In each phase of a busway plug, two spring fingers grip a live busbar, and this conductor takes their 200 A up to the switch's fixed contact. Measure x from the pole's plane, y from the fingers' middle and z from the top of the insulating deck.

The fingers are 24 wide and must stand 5 apart, at x ±2.5, to grip a 6.35 bar that begins at z −84. Their 4 mm rivets are at z −57 and −45. The deck has an opening 18 x 31 round x 0, y 0. Two M6 bolts, heads loose in the deck, rise at x 22, y ±8 and clamp the contact on top. The deck also has a 6.6 hole at x 22, y 24. Arc cheeks stand on it at x ±10 to ±11.5, y 17 to 31.

Fitting the plug pushes the conductor upward with about 2 x 90 N x 0.3 = 54 N. Indoor use; 3,600 a year.

The fingers lie on both faces of the strap, so its thickness sets their gap: 5 mm copper makes them spring open on the 6.35 mm bar. It is ETP copper, laser cut, bent once, drilled and silver plated so that the joints stay low in resistance.

The leg is 30 mm wide and drops through the deck to z −65, 19 mm short of the bar. Its section of 150 mm² carries 200/150 = 1.3 A/mm², and 1.5 beside a rivet hole.

On the deck, the foot takes the two contact bolts. Their heads bear on the copper from below, so the joint is metal to metal. But those heads are loose in the deck and can't hold the strap down when the plug is pushed on. A third hole, on an 18 mm wide tab, takes a bolt through the deck for that. The tab starts at x 13, which leaves 1.5 mm to the arc cheek.

CAD program (build123d, mm):

```python
"""Line strap. Two bolts join it to the fixed contact, metal to metal; a third holds its tab to the base."""

from math import radians, tan
from build123d import *

COPPER = 5
M6_CLEAR = 6.6
BACK = 50  # height in the plug at which the leg ends; DECK is the deck's top
PAN = BACK + 25
BASE_H = 40
DECK = PAN + BASE_H
STRAP_W = 30
STAB_RIVETS = (8, 20)
STAB_HOLE = 4.1
STUD_X = 22
JOINT_STUDS = (-8, 8)
STRAP_BOLT = 24
UP = (Align.CENTER, Align.CENTER, Align.MIN)


def bent(plane, points, t, start, end, r=None):
    """A strip bent along a centre line in a plane, from start to end across it; inside radius r, or t."""
    path = [Vector(p) for p in points]
    ways = [(b - a).normalized() for a, b in zip(path, path[1:])]
    with BuildPart() as strip:
        with BuildSketch(plane.offset(start)):
            for side in (Side.LEFT, Side.RIGHT):
                with BuildLine():
                    at = path[0]
                    for corner, before, after in zip(path[1:], ways, ways[1:]):
                        setback = ((r or t) + t / 2) * tan(radians(before.get_angle(after)) / 2)
                        Line(at, corner - before * setback)
                        at = corner + after * setback
                        TangentArc(corner - before * setback, at, tangent=before)
                    Line(at, path[-1])
                    offset(amount=t / 2, side=side)
                make_face()
        extrude(amount=end - start, dir=plane.z_dir)
    return strip.part


m = COPPER / 2
with BuildPart() as strap:
    add(bent(Plane.XZ, [(STUD_X + 9, m), (0, m), (0, BACK - DECK)], COPPER, -STRAP_W / 2, STRAP_W / 2))
    with Locations((STUD_X, STRAP_BOLT - 1)):
        Box(18, 18, COPPER, align=UP)
    with Locations([(STUD_X, y) for y in (*JOINT_STUDS, STRAP_BOLT)]):
        Hole(M6_CLEAR / 2)
    with Locations([Pos(0, 0, BACK - DECK + z) * Rot(Y=90) for z in STAB_RIVETS]):
        Hole(STAB_HOLE / 2)

result = strap.part
```
